The probe head of a titrator is a plastic ring, 112 across and 23 high, screwed at its underside to a thin steel tongue. Pushed up or down at its front, the ring bends that tongue. Design a tie between the ring's top and the upright steel strip behind it.

Origin: the ring's centre, y toward the strip. The strip is 23 wide and 2 thick, with its faces at y = 58 and y = 60, and it continues upward. Two M3 screws pass down through the ring at (±7.5, 50.5) into the tongue, 24 below the ring's top. The ring has a recess for the tie, 33.8 wide, starting at y = 43.6 and 2.2 deep. A rubber part begins at y = 65.5.

The lift can push with 80 N, up or down, in the worst case at the ring's front edge. Acid drips are likely. 600 a year.

At the ring's front edge 80 N acts 114 from the strip, a moment of 9.1 N m. Tongue and tie lie 22.8 apart, so the tie pulls with 400 N.

I make it a flat plate of 2 mm stainless 304, 33 x 21, laser-cut, tumbled and passivated against the drips. It lies in the recess, 0.2 below the ring's top, under the heads of the two ring screws, so it needs no fasteners of its own.

The strip passes through a slot of 23.6 x 2.2, from y = 57.8 to 60. All the play is at the front: the slot's rear edge touches the strip's rear face, so a downward push is taken at once. An upward push first moves 0.2.

It mustn't be much more, for the lift pushes the ring's front up whenever it comes down on something. The tongue has the strip's section, 15.3 mm³, and 9.1 N m would put 595 MPa on it. In a slot of 2.6, with 0.6 of play, it would yield before the tie takes hold: the front edge would rise 3 mm and not come all the way back. The play of 0.2 is just under what the tongue's 9 mm of free length and bend can spring: 210 / 193000 x 9 x 22.8 = 0.22. The front edge rises 0.2 x 114 / 22.8 = 1 mm before the tie takes hold, and comes back.

Behind the slot 5 mm of metal remains. As a simple beam 23.6 long it sees 400 x 23.6 / 8 over 8.3 mm³, about 142 MPa, below the yield of 304.

CAD program (CadQuery, mm):

```python
"""Ring strap. Ties the ring's top to the bracket's strip, so that a push on the ring doesn't bend the tongue under it."""

import cadquery as cq

SHEET, BEND = 2, 2  # steel sheet and its inside radius
CLEAR = {2.2: 2.6, 2.9: 3.3, 3: 3.4, 4: 4.5, 4.2: 4.6, 6: 6.6}  # screw: clearance hole
BEAKER_R = 168
NOSE_HALF = 14.5
RING_SCREWS = [(-7.5, 50.5), (7.5, 50.5)]
BRACKET_Y = 226
STRAP_W = 33
STRAP_YS = (212, 233)

STRIP_HALF = NOSE_HALF - BEND - SHEET / 2

strap = (
    cq.Workplane("XY", origin=(0, sum(STRAP_YS) / 2 - BEAKER_R, 0))
    .box(STRAP_W, STRAP_YS[1] - STRAP_YS[0], SHEET, centered=(True, True, False))
    .edges("|Z")
    .fillet(2)
)

slot = (
    cq.Workplane("XY", origin=(0, BRACKET_Y + SHEET / 2 - 0.1 - BEAKER_R, 0))
    .rect(2 * STRIP_HALF + 0.6, SHEET + 0.2)
    .extrude(SHEET)
)
strap = strap.cut(slot)  # its play, all in front of the strip, is less than the tongue can spring

screw_holes = cq.Workplane("XY").pushPoints(RING_SCREWS).circle(CLEAR[3] / 2).extrude(SHEET)
strap = strap.cut(screw_holes)

result = strap
```
